Inside each of two gearboxes on a small robot arm, an idler takes the motor's turning from a first wheel and passes it to the last one. I need its shaft with the small gear.

All positions run along the shaft from the case floor:
- Ball bearings 5 x 11 x 5 mm at -5 to 0 and at 12 to 17. Their outer rings are backed on the outer sides, so the shaft must be held between the inner rings.
- First wheel: 6 mm bore, 4 mm wide, from 7.5 to 11.5.
- Last wheel: module 0.6, 82 teeth, shift -0.3, axis 28.5 mm away. It is split: the half that carries the load has its teeth from 0.7 to 5.1, and a thin sprung half that takes up the play has them from 5.15 to 6.65. The ratio is 82:13.
- Free room ends at -6 and 17.5.

The torque peaks at 1 N m and reverses; speed is up to 200 rpm. Greased, closed case. Quantity 3,000 a year.

With 13 teeth the pitch radius is 3.9 mm, and 1 N m means about 250 N on one small tooth. A separate pinion of this size would have almost no wall round its bore, so shaft and teeth are one piece of case-hardened steel, turned and hobbed, with journals ground after hardening. A shift of +0.3 thickens the tooth root and balances the wheel's -0.3.

The teeth run from 0.5 to 7.5, past the mating wheel on both sides. The root is 6.66 mm across. The collar at one end is 6.5 mm and the wheel seat at the other 6.02 mm, so the hob runs out freely both ways.

The first wheel is pressed on that seat with 0.02 mm of interference. The neck there sees 23 MPa at 1 N m. Shoulders at 0 and 11.9 sit between the inner rings and hold the shaft endways. A plain chamfer down to 5.6 mm at the seat's end would leave a shoulder only 0.3 mm high, and the rounded corner of the ring's bore can take all of that. Past the first wheel the seat therefore tapers gently, to 5.9 mm across at 11.9. That end still enters the wheel's bore and leads it on, and it stands 0.45 mm high. Shoulders exactly as far apart as the rings, 12 mm, would squeeze the bearings when the case is closed on a shaft slightly too long. At 11.9 mm, ground to +0/-0.05 mm, they leave 0.1 mm of end play for the errors of the case.

The model, in CadQuery:

```python
"""Pinion shaft, along z; the case floor is at z = 25."""

import math
import cadquery as cq


def polar(r, angle):
    return r * math.cos(math.radians(angle)), r * math.sin(math.radians(angle))


LEAD = 0.3
PRESS = 0.02
MIDDLE_PINION = (0.6, 13, 0.3, 0.03)


def tip_d(gear):
    return gear[0] * (gear[1] + 2 + 2 * gear[2])


CASE_IN = 19
CASE_FLOOR = 25
CASE_OUT = 37
MIDDLE_IN = 32.5
MIDDLE_OUT = 36.5
END_PLAY = 0.1  # of the shaft between the bearings' inner rings
MIDDLE_SEAT = 6
SHAFT_OUTSIDE = [(4.4, CASE_IN + 1), (5, CASE_IN + 1 + LEAD), (5, CASE_FLOOR), (6.5, CASE_FLOOR), (6.5, CASE_FLOOR + 0.5),
                 (MIDDLE_SEAT + PRESS, CASE_FLOOR + 0.5), (MIDDLE_SEAT + PRESS, MIDDLE_OUT), (MIDDLE_SEAT - 0.1, CASE_OUT - END_PLAY), (5, CASE_OUT - END_PLAY),  # the taper leads the wheel on, and ends in the bearing's shoulder
                 (5, CASE_OUT + 5 - LEAD), (4.4, CASE_OUT + 5)]


def section(outside):
    """Half the section of a round piece, from (diameter, z)."""
    points = [*outside, (0, outside[-1][1]), (0, outside[0][1])]
    return cq.Workplane("XZ").polyline([(d / 2, z) for d, z in points]).close()


def teeth(gear, z):
    """An involute wheel's outline at height z, with a tooth on +x."""
    module, count, shift, thinning = gear
    pitch, angle = module * count / 2, math.radians(20)
    base, tip, root = pitch * math.cos(angle), tip_d(gear) / 2, pitch - module * (1.25 - shift)

    def involute(a):
        return math.tan(a) - a

    def half(r):
        thickness = module * (math.pi / 2 + 2 * shift * math.tan(angle)) - thinning
        return math.degrees(thickness / (2 * pitch) + involute(angle) - involute(math.acos(min(base / r, 1))))

    flank = [root, (max(root, base) + tip) / 2 - 0.1 * module, tip]
    outline = cq.Workplane("XY", origin=(0, 0, z))
    for k in range(count):
        turn = 360 * k / count
        up, down = ([polar(r, turn + way * half(r)) for r in flank] for way in (-1, 1))
        outline = outline.lineTo(*up[0]) if k else outline.moveTo(*up[0])
        outline = outline.threePointArc(up[1], up[2]).lineTo(*down[2]).threePointArc(down[1], down[0])
    return outline.close()


shaft = section(SHAFT_OUTSIDE).revolve(360, (0, 0), (0, 1))
pinion = teeth(MIDDLE_PINION, CASE_FLOOR + 0.5).extrude(MIDDLE_IN - CASE_FLOOR - 0.5)

result = shaft.union(pinion)
```
